The lifting slide of a soldering robot needs a horizontal shelf that takes the ball screw's thrust and carries the motor that turns the iron's shaft.

Positions are (right, back) from the shaft's axis, in mm.

1. Above: the shaft's housing, with M4 threads at (±14, -14) and (±14, 30). The outer ring of a 28 mm bearing stands on the shelf; a 15.5 mm circlip must turn freely.
2. Ball nut at (44, 36): 24 mm body, flange underneath, four M4 screws on 27.7 x 16. Thrust up to 330 N.
3. NEMA 17 motor on top at (48.3, 0): 22 mm pilot, M3 on 31 mm. It must shift 2 mm sideways to tighten its belt.
4. A sensor flag on top, two M3 screws at (67.5, 33) and (67.5, 43).
5. Free room: 73 to the right, 20 to the left, where the leads of the motor and the shaft's sensor hang, 25 forward, 52 back.

We build 400 a year.

Everything here lies in one plane, so a flat plate does: 90 x 73.2 x 8 mm, milled from 6061-T6.

The thickness follows from the thrust. The nut stands 25 mm outside the housing's edge, so 330 N bends the plate there with 8,250 N mm. Over a section modulus of 73.2 x 8² / 6 = 781 mm³ that is 11 MPa, and the plate stays stiff. The same 8 mm give full M4 threads for the nut's screws, which come from below.

The hole under the shaft is 24 mm. It supports the bearing's outer ring on its last 2 mm all round and leaves the circlip free. The motor's pilot hole and its four screw holes are slots with 2 mm of travel, all in the direction of the belt, so the pilot guides the motor while the belt is tightened. The rear edge stops 0.3 mm short of the limit. The two front corners are rounded to 6 mm.

The model, in FreeCAD:

```python
"""Z shelf. x is to the right, y to the back, z up from the underside; the shaft's axis is at x = -20, y = -65."""

import FreeCAD as App
import Part
from FreeCAD import Vector

SIDES = (-1, 1)
CLEAR = {2.5: 2.9, 3: 3.4, 4: 4.5, 5: 5.5, 6: 6.6, 8: 9}
NEMA_17 = (42.3, 40, 31, 22, 2, 5, 24)
SHAFT_AT = (-20, -65)
SCREW_AT = (24, -29)
SHELF_X = (-39, 51)
SHELF_Y = (-86.5, -13.3)
SHELF_T = 8
NUT_D = 24
NUT_SCREWS = (27.7, 16)
HOUSING_EYE = 24
SHELF_BOLTS = [(SHAFT_AT[0] + s * 14, y) for s in SIDES for y in (-79, -35)]
R_SPAN = 48.3
R_TAKE_UP = 2
R_MOTOR_AT = (SHAFT_AT[0] + R_SPAN, SHAFT_AT[1])
Z_FLAG_SCREWS = [(47.5, -22), (47.5, -32)]


def grid(a, b, about=(0, 0)):
    return [(about[0] + i * a / 2, about[1] + k * b / 2) for i in SIDES for k in SIDES]


def slot(at, travel, width, depth):
    """A slot along x; travel is between the centres of its ends."""
    x, y = at
    h, r = travel / 2, width / 2
    a, b = Vector(x - h, y - r, 0), Vector(x + h, y - r, 0)
    c, d = Vector(x + h, y + r, 0), Vector(x - h, y + r, 0)
    edges = [
        Part.LineSegment(a, b).toShape(),
        Part.Arc(b, Vector(x + h + r, y, 0), c).toShape(),
        Part.LineSegment(c, d).toShape(),
        Part.Arc(d, Vector(x - h - r, y, 0), a).toShape(),
    ]
    return Part.Face(Part.Wire(edges)).extrude(Vector(0, 0, depth))


def holes(points, d, depth):
    return [Part.makeCylinder(d / 2, depth, Vector(x, y, 0)) for x, y in points]


def tapped(points, m, depth):
    """Threads at their major diameter."""
    return holes(points, m, depth)


shelf = Part.makeBox(SHELF_X[1] - SHELF_X[0], SHELF_Y[1] - SHELF_Y[0], SHELF_T, Vector(SHELF_X[0], SHELF_Y[0], 0))
front_corners = [
    e for e in shelf.Edges
    if abs(e.CenterOfMass.y - SHELF_Y[0]) < 1e-3 and abs(e.CenterOfMass.z - SHELF_T / 2) < 1e-3
    and e.Length < SHELF_T + 1e-3
]
shelf = shelf.makeFillet(6, front_corners)

# the slots set the belt's tension
cuts = [slot(R_MOTOR_AT, R_TAKE_UP, NEMA_17[3] + 0.2, SHELF_T)]
cuts += [slot(p, R_TAKE_UP, CLEAR[3], SHELF_T) for p in grid(NEMA_17[2], NEMA_17[2], R_MOTOR_AT)]
cuts += holes([SHAFT_AT], HOUSING_EYE, SHELF_T)
cuts += holes([SCREW_AT], NUT_D + 0.2, SHELF_T)
cuts += holes(SHELF_BOLTS, CLEAR[4], SHELF_T)
cuts += tapped(grid(*NUT_SCREWS, SCREW_AT), 4, SHELF_T)
cuts += tapped(Z_FLAG_SCREWS, 3, SHELF_T)

result = shelf.cut(cuts)
Part.show(result)
```
